This moving piece shuts the steam relief valve of a small pressure vessel, against a 90° seat 0.1 mm wide at the mouth of a 6 mm bore. Measured up from the seat, a spring of 11.2 mm outside and 9.4 mm inside diameter presses on it at 5 mm with 4.4 N, and a stop at 23 mm has to end its lift after 4 mm; steam passes round it in a 17 mm bore. A 5.5 mm guide rod with an M4 end, 7 mm long, must be drawn tight into its top with spanners, and 1,500 a year will work at up to 131 °C.

The seat wants a cone true to the guide rod, so cone and thread are turned about one axis, in C360 brass. It is left unplated, so the sealing face is the turned one.

The 90° cone runs from 13 mm down to a 4 mm tip and finds its own centre in the bore. The 13 mm flange above carries the spring and leaves a 2 mm gap all round for steam.

An 8.5 mm sleeve rises inside the spring with 0.45 mm of clearance a side and keeps it central. It ends 19 mm above the seat, so it meets the stop after exactly 4 mm. The M4 thread is cut 8.5 mm deep, more than the rod's end needs, so the rod tightens on its shoulder. Two flats, 7 mm across and 4 mm high, take the spanner.

The part in OpenSCAD (millimetres):

```openscad
// Safety disc, shut. Z = 0 lies 15 mm below the seat, so a height above the seat is z - 15.

$fn = 96;

M4 = [4, 0.7];
SAFETY_SEAT_Z = 15;
SAFETY_BORE = 6;
SAFETY_SEAT_W = 0.1;
PLATE_D = 13;
SLEEVE_D = 8.5;
DISC_TOP = 34;
STEM_TIP = 7;
SPANNER_W = 4;
DISC_AF = 7;
DISC_FLAT_Z = 22;
SPRING_Z = 20;
eps = 0.01;

// Turned solid from rows of [diameter, z], closed along its axis.
module solid(outline) {
    rows = concat([[0, outline[0][1]]], outline, [[0, outline[len(outline) - 1][1]]]);
    rotate_extrude()
        polygon([for (row = rows) [row[0] / 2, row[1]]]);
}

function tap_drill(thread) = round((thread[0] - thread[1]) * 20) / 20;

// Rows of a 90 degree valve cone, from diameter d down to its tip, as it sits in its seat.
function cone(d, bore, seat_z, width) =
    let (mouth = bore + 2 * width)
    [[d, seat_z + (d - mouth) / 2], [bore - 2, seat_z - 1 - width]];

DISC = concat(
    [
        [SLEEVE_D - 1, DISC_TOP],
        [SLEEVE_D, DISC_TOP - 0.5],
        [SLEEVE_D, SPRING_Z],
        [PLATE_D, SPRING_Z]
    ],
    cone(PLATE_D, SAFETY_BORE, SAFETY_SEAT_Z, SAFETY_SEAT_W)
);

module disc() {
    difference() {
        solid(DISC);
        translate([0, 0, DISC_TOP - STEM_TIP - 4])
            cylinder(d = tap_drill(M4), h = STEM_TIP + 4 + eps);
        translate([0, 0, DISC_TOP - STEM_TIP - 1.5])
            cylinder(d = M4[0], h = STEM_TIP + 1.5 + eps);
    }
}

module flats() {
    for (side = [-1, 1])
        translate([side * (DISC_AF + SLEEVE_D) / 2, 0, DISC_FLAT_Z + SPANNER_W / 2])
            cube([SLEEVE_D, SLEEVE_D, SPANNER_W], center = true);
}

difference() {
    disc();
    flats();
}
```
